This part holds a window and a lens unit in the leaning end face of a robot's plastic cover. Measure depths from that face, inward.

- Hole in the cover: 14.1 mm, through a wall about 2.5 mm thick. The part is bonded in from outside.
- Lens unit: M12 x 0.5 nose, 5.5 mm long. The shoulder behind it seats on the part's inner end, 9 mm deep.
- Window: glass, 12.5 mm across and 1 mm thick, bonded in from outside and protected from scraping.
- The lens sees 120 by 90 degrees: keep a 120 degree cone clear in front of it.
- The next port is 17 mm away, with a ring 16 mm across.
- The face leans back 28 degrees. Nothing may rise above the roof, which is 7.75 mm higher than the port's centre.
- IP67; landings of about 750 g on a 4 g lens unit.
- 1500 a year.

Everything here is round and on one axis, so I turn it from 6061-T6 bar in two holdings and anodise it black.

The body is 14 mm across and 9 mm long, which leaves 0.05 mm all round for adhesive. A ring of 15.5 mm, 0.5 mm high, stops it on the cover's face. It leaves more than 1 mm to the next port, and its upper edge stays 0.8 mm below the roof's top.

The window drops into a 12.6 mm recess, 1.8 mm deep, so the glass lies 0.8 mm below the rim and the metal takes the scrapes. It rests on a lip with a 10.5 mm opening. Behind that, an M12 x 0.5 thread 5.8 mm long takes the whole 5.5 mm nose, so the lens unit seats on the end face and not on the thread's run-out. Between thread and lip, 1.1 mm is left for the tool to run out. The wall round the thread is 1 mm. A landing puts only about 30 N on it.

The view sets the ring's height and its mouth. The lens's front lies 3.5 mm deep. A ring 1.2 mm high, 13.4 mm across at its inner edge, has its rim 4.7 mm ahead of the lens and leaves a cone of 110 degrees instead of 120, which shades the picture's left and right edges. At 0.5 mm high the rim is only 4 mm ahead, and the mouth flares to 14.4 mm, so the cone opens to 122 degrees. The picture's corners look wider still and may stay dark.

The model, in CadQuery:

```python
"""Port barrel. z = 0 is the cover's face and z points outward, so depths are negative."""

import cadquery as cq

LEAD_IN = 0.3
PORT_D = 14
PORT_L = 9
PORT_RING = (15.5, 0.5)  # diameter and height; a higher ring shades the picture
WINDOW_D = 12.5
PORT_BORE = 10.5
LENS_THREAD = 12
LENS_PITCH = 0.5
LENS_THREAD_L = 5.8


def turned(profile):
    """A round solid about z from its half section (radius, z)."""
    return cq.Workplane("XZ").polyline(profile).close().revolve(360, (0, 0, 0), (0, 1, 0))


def steps(*runs, lead=LEAD_IN):
    """One side of a stepped shaft from runs (diameter, from, to), chamfered at both ends."""
    side = [(d / 2, z) for d, a, b in runs for z in (a, b)]
    (r0, z0), (r1, z1) = side[0], side[-1]
    return [(r0 - lead, z0), (r0, z0 + lead), *side[1:-1], (r1, z1 - lead), (r1 - lead, z1)]


WINDOW_SUNK = 1.8


def port_section(ring_d, ring_t):
    """Outside and inside of a barrel that holds a window in front and an M12 x 0.5 lens mount behind."""
    seat, mouth, core = ring_t - WINDOW_SUNK, WINDOW_D / 2 + 0.05, (LENS_THREAD - LENS_PITCH) / 2
    # The mouth flares along a cone of 122 degrees from the lens's front
    inside = [(mouth + 0.9, ring_t), (mouth, ring_t - 0.5), (mouth, seat), (PORT_BORE / 2, seat), (PORT_BORE / 2, seat - 0.8),
              (core, seat - 0.8), (core, LENS_THREAD_L - PORT_L), (LENS_THREAD / 2, LENS_THREAD_L - PORT_L), (LENS_THREAD / 2, -PORT_L)]
    return steps((PORT_D, -PORT_L, 0), (ring_d, 0, ring_t)), inside


outside, inside = port_section(*PORT_RING)

result = turned(outside + inside)
```
